A potted reed switch sits on a base on a server rack's frame. Design what closes over it. All positions are from the centre of the base's underside: x lengthwise, z up.

1. Base plate: 60 x 14.7 mm, top at z 2.2, free for support at x ±24 along both long edges.
2. Four barbs on its long edges, 10 mm long, centred at x ±14, tips at y ±7.8 and z 1.1 to 1.2, undersides at 45°.
3. Potting well: 36.2 x 11.6 mm at its top, centred at y -1, z 11.6.
4. Cable spout: 6.4 mm wide, centred on x 0, reaching y 9.15 and z 5.7.
5. Pry lip: 4.4 mm wide, from x -31.45 inward, top at z 1.1. A 4 x 0.6 mm blade must open the casing there.
6. Hold 20 N; bear no cable load.
7. Outside limits: 75 x 20 mm, z 15.5.
8. UL 94 V-0. The maker's moulds have no sliding cores. 30,000 a year.

With no sliding cores, whatever grips the barbs has to strip off the mould's core. So the four seats inside the long walls are only about 0.25 mm deep. They are 12 mm long, so 0.5 mm of end play never lifts a barb out.

The shell is injection moulded in V-0 ABS, 64 x 18 x 13.5 mm, with 1.5 mm walls that flex over the barbs and 2° of draft. The inside roof is at z 12, which clears the well by 0.4 mm. The ends slope over their last 10 mm. A shallow panel, 0.2 mm deep, marks the top.

Four ribs, 1 mm thick, land on the plate at x ±24 and stop the cover there. They are thinner than the wall, to limit sink marks.

Two notches open to the rim. One, 7.5 x 6 mm, clears the spout on all sides, so the cable can't push on the cover. The other, 5.5 x 1.8 mm, leaves 0.7 mm over the lip for the blade.

CAD program (FreeCAD, mm):

```python
"""Switch cover."""

from math import radians, tan
import FreeCAD as App
import Part
from FreeCAD import Vector

LENGTH, HEIGHT, END_HEIGHT, SLOPE_RUN = 64, 13.5, 6, 10
SWITCH_WIDTH = 18
DRAFT, EDGE_R = 2, 1
PANEL_LENGTH, PANEL_WIDTH, PANEL_DEPTH = 32, 8, 0.2
PANEL_R, PANEL_DRAFT = 0.5, 10
PRY_WIDTH, PRY_HEIGHT = 5.5, 1.8
EXIT_WIDTH, EXIT_HEIGHT = 7.5, 6  # notch for the base's spout
WALL, ROOT_R, RIB_DRAFT, SHUT_DRAFT = 1.5, 0.3, 0.6, 3
CATCH_X, CATCH_LENGTH, CATCH_LAND, CATCH_DEPTH = 14, 12, 0.5, 0.2  # seats: longer than barb and end play, shallow enough to strip off the core
STOP_X, STOP_THICK, STOP_REACH = 24, 1, 1.3  # ribs that land on the base
PLATE = 2.2
LEDGE = 1.1
BARB_LEAD = 35
BARB_ROOT = 0.6
SWITCH_PRY = App.Placement(Vector(-LENGTH / 2, 0, 0), App.Rotation(Vector(0, 0, 1), -90))  # in the end wall, over the base's pry lip
EXIT = App.Placement(Vector(0, SWITCH_WIDTH / 2, 0), App.Rotation(Vector(0, 0, 1), 180))


def tapered_block(length, width, height, taper):
    """A block centred on the origin that stands on XY and narrows upwards."""
    x, y = length / 2, width / 2
    lean = height * tan(radians(taper))
    # A wedge narrows along Y, so it is stood up afterwards
    wedge = Part.makeWedge(-x, 0, -y, -y + lean, -x + lean, x, height, y, y - lean, x - lean)
    return wedge.rotated(Vector(0, 0, 0), Vector(1, 0, 0), 90)


def four_ways(shape):
    """The shape together with its mirror images across XZ and YZ."""
    pair = shape.fuse(shape.mirror(Vector(0, 0, 0), Vector(0, 1, 0)))
    return pair.fuse(pair.mirror(Vector(0, 0, 0), Vector(1, 0, 0)))


def cover_form(width, inset, radius):
    """The drafted block with sloped ends: a cover's outside, or its room if inset by the wall."""
    form = tapered_block(LENGTH - 2 * inset, width - 2 * inset, HEIGHT - inset, DRAFT)
    for end in (1, -1):
        slope = Part.makeBox(LENGTH, LENGTH, HEIGHT, Vector(-LENGTH / 2, -LENGTH / 2, -inset))
        normal = Vector(end * (HEIGHT - END_HEIGHT), 0, SLOPE_RUN)
        slope.Placement = App.Placement(
            Vector(end * (LENGTH / 2 - SLOPE_RUN), 0, HEIGHT),
            App.Rotation(Vector(0, 0, 1), normal),
        )
        form = form.cut(slope)
    form = form.removeSplitter()
    return form.makeFillet(radius, [edge for edge in form.Edges if edge.CenterOfMass.z > 0.1])


def cover_outside(width):
    recess = tapered_block(PANEL_LENGTH, PANEL_WIDTH, PANEL_DEPTH, PANEL_DRAFT)
    # Swap the sharp corners for quarter cones
    centre = Vector(PANEL_LENGTH / 2 - PANEL_R, PANEL_WIDTH / 2 - PANEL_R, 0)
    corner = Part.makeBox(2 * PANEL_R, 2 * PANEL_R, 1, centre)
    end_r = PANEL_R - PANEL_DEPTH * tan(radians(PANEL_DRAFT))
    rounding = Part.makeCone(PANEL_R, end_r, PANEL_DEPTH, centre, Vector(0, 0, 1), 90)
    recess = recess.cut(four_ways(corner)).fuse(four_ways(rounding)).removeSplitter()
    # Turn it over, to narrow downwards from the top
    recess = recess.rotated(Vector(0, 0, 0), Vector(1, 0, 0), 180)
    recess = recess.translated(Vector(0, 0, HEIGHT))
    return cover_form(width, 0, EDGE_R).cut(recess)


def catches(width, length, land, depth):
    """Four wedges along the long walls: the seats for the base's barbs, longer and taller than the barbs."""
    tip, top = width / 2 - WALL + depth, LEDGE + land
    x = CATCH_X - length / 2
    profile = Part.makePolygon([
        Vector(x, tip - BARB_ROOT, LEDGE - BARB_ROOT),
        Vector(x, tip, LEDGE),
        Vector(x, tip, top),
        Vector(x, tip - BARB_ROOT, top + BARB_ROOT / tan(radians(BARB_LEAD))),
        Vector(x, tip - BARB_ROOT, LEDGE - BARB_ROOT),
    ])
    return four_ways(Part.Face(profile).extrude(Vector(length, 0, 0)))


def notch(width, height, place):
    """A cut through the cover's rim."""
    block = tapered_block(width, 2 * (WALL + 0.7), height, SHUT_DRAFT)
    block.Placement = place * block.Placement
    return block


def rib_section(width, length, thick, z):
    """A rectangle around a rib's axis, at height z."""
    x, y = STOP_X, width / 2 - WALL
    return Part.makePolygon([
        Vector(x - thick / 2, y - length / 2, z),
        Vector(x + thick / 2, y - length / 2, z),
        Vector(x + thick / 2, y + length / 2, z),
        Vector(x - thick / 2, y + length / 2, z),
        Vector(x - thick / 2, y - length / 2, z),
    ])


def cover(width, *notches):
    shell = (
        cover_outside(width)
        .cut(cover_form(width, WALL, ROOT_R))
        .cut(catches(width, CATCH_LENGTH, CATCH_LAND, CATCH_DEPTH))
    )
    # Ribs that stop the cover on the base
    spread = 2 * HEIGHT * tan(radians(RIB_DRAFT))
    rib = Part.makeLoft([
        rib_section(width, 2 * STOP_REACH, STOP_THICK, PLATE),
        rib_section(width, 2 * STOP_REACH + spread, STOP_THICK + spread, PLATE + HEIGHT),
    ], True)
    ribs = four_ways(rib.common(cover_form(width, WALL / 2, ROOT_R)))
    shell = shell.fuse(ribs)
    for cut in notches:
        shell = shell.cut(cut)
    return shell.removeSplitter()


result = cover(
    SWITCH_WIDTH,
    notch(PRY_WIDTH, PRY_HEIGHT, SWITCH_PRY),
    notch(EXIT_WIDTH, EXIT_HEIGHT, EXIT),
)
Part.show(result)
```
